- Upright in the welded frame of a field machine, and at the same time the track for a tool carriage's rollers.
- Stands between two level 30 mm square rails whose facing sides are 600 mm apart.
- Rollers 35 mm in diameter and 18 wide run on its front and rear faces, at mid-width, with 30.6 mm between them.
- Lower rollers travel from 130 to 330 mm above the foot; the upper ones run 250 higher.
- Worst load, at the top of travel: 2.95 kN rearward from a lower roller, 2.45 kN forward from an upper one.
- A 30 mm wide wear strip sits on the inboard face, with M6 screws 395, 485 and 575 above the foot. They belong to the frame's fitting grid, every 90 mm from 35 up.
- Mud, rain and dust. 100 a year.

The rollers decide the wall. Taken as a beam pinned at both ends, the post has 1.245 kN at its foot, so the moment at the lower roller is 1.245 × 330 = 411 N m. A 30 × 30 × 3 tube has a section modulus of about 2,450 mm³, which gives 168 MPa against the 355 MPa of S355. A 1.5 mm wall would reach 280 MPa and leave little for a jolt.

The 30 mm width leaves 0.3 mm of play at each roller. The seven 6.6 mm holes of the fitting grid go through the side faces only. The rollers therefore run on unbroken walls, and the holes lie on the neutral line of the bending.

It is stock tube, sawn square to 600 mm and drilled in a jig. It is painted with the frame; the rollers wear their tracks bare, and these are kept greased.

The part in build123d (millimetres):

```python
"""Lift post, drawn lying along x with its foot at x = 0; z points to the front. SILL_Z, TOP_Z, POST_Z and POST_HOLE_Z are heights above the ground."""

from collections import namedtuple
from build123d import *

Tube = namedtuple("Tube", "w h wall")
Drilling = namedtuple("Drilling", "at along d depth tap tap_depth ream", defaults=(0, 0, 0))
CLEAR = {3: 3.4, 4: 4.5, 5: 5.5, 6: 6.6, 8: 9, 10: 11, 12: 13, 16: 17}  # clearance holes
TUBE_INSIDE_R = 1.5
FRAME_TUBE = Tube(30, 30, 1.5)
LIFT_POST_TUBE = Tube(30, 30, 3)
SILL_Z, TOP_Z = 435, 1095
BAR = FRAME_TUBE.w
POST_Z = SILL_Z + BAR
POST_L = TOP_Z - BAR - POST_Z
POST_HOLE_Z = range(500, 1041, 90)
ON_BASE = (Align.CENTER, Align.CENTER, Align.MIN)


def tube_section(tube):
    with BuildSketch(Plane.YZ) as section:
        RectangleRounded(tube.w, tube.h, tube.wall + TUBE_INSIDE_R)
        RectangleRounded(tube.w - 2 * tube.wall, tube.h - 2 * tube.wall, TUBE_INSIDE_R, mode=Mode.SUBTRACT)
    return section.sketch


def through(tube, x, way, d, offset=0, walls=2, **more):
    """A hole in a tube, drilled along "+y", "-y", "+z" or "-z" through one wall or both."""
    sign, size = (1 if way[0] == "+" else -1), (tube.w if way[1] == "y" else tube.h)
    at, along = ((x, -sign * size / 2, offset), (0, sign, 0)) if way[1] == "y" else ((x, offset, -sign * size / 2), (0, 0, sign))
    return Drilling(at, along, d, (size if walls == 2 else tube.wall) + 0.3 * d + 1, **more)


def drill(holes):
    """Cuts drilled, tapped and reamed holes into the piece that is being built."""
    for hole in holes:
        with Locations(Plane(hole.at, z_dir=hole.along)):
            Cylinder((hole.ream or hole.d) / 2, hole.depth, align=ON_BASE, mode=Mode.SUBTRACT)
            if hole.tap:
                Cylinder(hole.tap / 2, hole.tap_depth, align=ON_BASE, mode=Mode.SUBTRACT)
                with Locations((0, 0, hole.depth)):
                    Cone(hole.d / 2, 0, 0.3 * hole.d, align=ON_BASE, mode=Mode.SUBTRACT)


POST_HOLES = [through(FRAME_TUBE, z - POST_Z, "+y", CLEAR[6]) for z in POST_HOLE_Z]

with BuildPart() as post:
    extrude(tube_section(LIFT_POST_TUBE), POST_L)
    drill(POST_HOLES)

result = post.part
```
